- Carries the spindle bearings of a horizontal rotary axis inside its motor. Datum: front face of the housing's wall, positive toward the nose.
- Housing wall: -15 to 0, bore 160 H7, eight M8 threads on a 178 mm circle.
- Front bearing pair: 140 mm outside, -11 to +37. A retainer pushes on it from the front, with eight M6 screws on a 154 mm circle.
- Rear bearing: 120 mm outside, -86 to -68; its outer ring must float.
- The rotor turns round the rear part: bore 140 mm, -100.5 to -28. Its hub fills that bore back from -96.5.
- Three M6 jacking screws on a 128 mm circle push forward from the hub and need an abutment.
- Radial loads: 6.4 kN at the pair, 3.4 kN opposed at the rear bearing.
- Grinding fluid reaches the front.
- 200 a year.

Both bearings must share one axis, so one piece holds them. It is turned from C45, and its two seats are bored and ground in one chucking from the front. That works because the bore between them is 124 mm, wider than the 120 mm rear seat.

A tube of 136 mm reaches back into the rotor with 2 mm of radial gap. The rear bearing's 3.4 kN bends its 6 mm wall to under 3 MPa. The tube's end face, at -93, takes the jacking screws.

The front seat is 140.01 mm with a shoulder at -11. The rear one is 120.02 mm and longer than its bearing, so the ring can slide as the spindle warms.

The 198 mm rim holds the M8 heads in counterbores, staggered between the M6 threads. The spigot is 159.97 mm, with an O-ring groove against fluid. Nickel plating protects the outside.

CAD program (CadQuery, mm):

```python
"""Bearing head. z points to the nose; the brief's datum, the front face of the housing's wall, lies at z = 147 (DRUM_END)."""

import math
import cadquery as cq

PITCH = {3: 0.5, 4: 0.7, 5: 0.8, 6: 1, 8: 1.25}
TAP_DRILL = {3: 2.5, 4: 3.3, 5: 4.2, 6: 5, 8: 6.8}
CLEARANCE = {3: 3.4, 4: 4.5, 5: 5.5, 6: 6.6, 8: 9}
COUNTERBORE = {5: 10, 6: 11, 8: 15}
RUN_OUT = 3  # pitches of core hole under a blind thread
POINT = 140  # drill point angle
FIT = 0.03
EDGE = 0.5  # usual chamfer
GRIND_RELIEF_W, GRIND_RELIEF_DEPTH = 2, 0.4  # at each ground shoulder
GROOVE_W = {2: 2.8, 3: 4}  # for O-rings of these cords

DRUM_END = 147
WALL_T = 15  # front wall
WALL_AT = DRUM_END - WALL_T
HEAD_PILOT_D = 160
FRONT_BEARING = dict(bore=90, d=140, w=24, ball=15, balls=20, angular=True)  # 7018
REAR_BEARING = dict(bore=85, d=120, w=18, ball=10, balls=24, angular=False)  # 61917
FRONT_SEAT, REAR_SEAT = FRONT_BEARING["d"] + 0.01, REAR_BEARING["d"] + 0.02  # H6, and G6 for the floating ring
HEAD_D, HEAD_END = 198, 190
HEAD_RING = dict(bore=155, cord=3, root=155.3, z=141)
HEAD_LEAD_IN = (0.7, 1.5)  # deeper than the retainer's ring stands out
HEAD_PCD = 178
HEAD_ANGLES = (22.5, 360, 8)  # start, span, count
HEAD_SCREW = 8
HEAD_SCREW_GRIP = 33
TUBE_D, TUBE_BORE, TUBE_AT, REAR_SEAT_END = 136, 124, 54, 83  # reaches into the rotor
TUBE_ROOT_D, TUBE_ROOT_AT = 148, 126
RETAINER_SPIGOT_L = 7
RETAINER_GAP = 1  # the flange stands off the head, so that its screws clamp the outer rings of any pair, which may be 0.76 narrow
RETAINER_AT = HEAD_END + RETAINER_GAP
RETAINER_PCD = 154
RETAINER_ANGLES = (0, 360, 8)
RETAINER_SCREW = 6
RETAINER_TAP = 13
MARK_ANGLE, MARK_DEPTH = -7.5, 0.5  # small flat on the retainer's rim and the head's edge
MARK_L = 2  # its length on the head
SHOULDER_AT = RETAINER_AT - RETAINER_SPIGOT_L
FRONT_BEARING_AT = SHOULDER_AT - 2 * FRONT_BEARING["w"]
BEARING_HEAD = ([(TUBE_D, TUBE_AT, 1), (TUBE_D, TUBE_ROOT_AT), (TUBE_ROOT_D, WALL_AT), (HEAD_PILOT_D - FIT, WALL_AT, 1), (HEAD_PILOT_D - FIT, DRUM_END),
                 (HEAD_D, DRUM_END, EDGE), (HEAD_D, HEAD_END, 0.3)],
                [(REAR_SEAT, TUBE_AT, 1), (REAR_SEAT, REAR_SEAT_END), (TUBE_BORE, REAR_SEAT_END + 4), (TUBE_BORE, FRONT_BEARING_AT, EDGE),
                 (FRONT_SEAT, FRONT_BEARING_AT), (FRONT_SEAT, HEAD_END - HEAD_LEAD_IN[1]), (FRONT_SEAT + 2 * HEAD_LEAD_IN[0], HEAD_END)])


def corners(outside, inside):
    """A turned outline as a loop of (radius, z), with its chamfers laid in."""
    loop = [*outside, *reversed(inside)]
    points = []
    for k, (d, z, *edge) in enumerate(loop):
        here = cq.Vector(d / 2, z)
        if edge:
            for p in (loop[k - 1], loop[(k + 1) % len(loop)]):
                point = here + (cq.Vector(p[0] / 2, p[1]) - here).normalized() * edge[0]
                points.append((point.x, point.y))
        else:
            points.append((here.x, here.y))
    return points


def tapped(size, depth):
    """A blind tapped hole along -z, with the drill's point under its core hole."""
    core, core_depth = TAP_DRILL[size] / 2, depth + RUN_OUT * PITCH[size]
    tip = core_depth + core / math.tan(math.radians(POINT / 2))
    return (
        cq.Workplane("XZ")
        .polyline([(0, 0), (size / 2, 0), (size / 2, -depth), (core, -depth), (core, -core_depth), (0, -tip)])
        .close()
        .revolve(360, (0, 0, 0), (0, 1, 0))
        .val()
    )


head = cq.Workplane("XZ").polyline(corners(*BEARING_HEAD)).close().revolve(360, (0, 0, 0), (0, 1, 0))

groove_w = GROOVE_W[HEAD_RING["cord"]]
groove = (
    cq.Workplane("XY", origin=(0, 0, HEAD_RING["z"] - groove_w / 2))
    .circle(HEAD_PILOT_D / 2 + 1)
    .circle(HEAD_RING["root"] / 2)
    .extrude(groove_w)
)
relief = (
    cq.Workplane("XY", origin=(0, 0, FRONT_BEARING_AT))
    .circle(FRONT_BEARING["d"] / 2 + GRIND_RELIEF_DEPTH)
    .extrude(GRIND_RELIEF_W)
)
head = head.cut(groove).cut(relief)

length = HEAD_END - DRUM_END
head = (
    head.faces(">Z")
    .workplane(origin=(0, 0, HEAD_END))
    .polarArray(HEAD_PCD / 2, *HEAD_ANGLES)
    .cboreHole(CLEARANCE[HEAD_SCREW], COUNTERBORE[HEAD_SCREW], length - HEAD_SCREW_GRIP, length)
)

retainer_hole = tapped(RETAINER_SCREW, RETAINER_TAP)
retainer_holes = (
    cq.Workplane("XY", origin=(0, 0, HEAD_END))
    .polarArray(RETAINER_PCD / 2, *RETAINER_ANGLES)
    .eachpoint(lambda loc: retainer_hole.moved(loc), useLocalCoordinates=True)
)
head = head.cut(retainer_holes)

mark = (
    cq.Workplane("XY")
    .box(2 * MARK_DEPTH, HEAD_D / 4, 2 * MARK_L)
    .translate((HEAD_D / 2, 0, HEAD_END))
    .rotate((0, 0, 0), (0, 0, 1), MARK_ANGLE)
)
result = head.cut(mark)
```
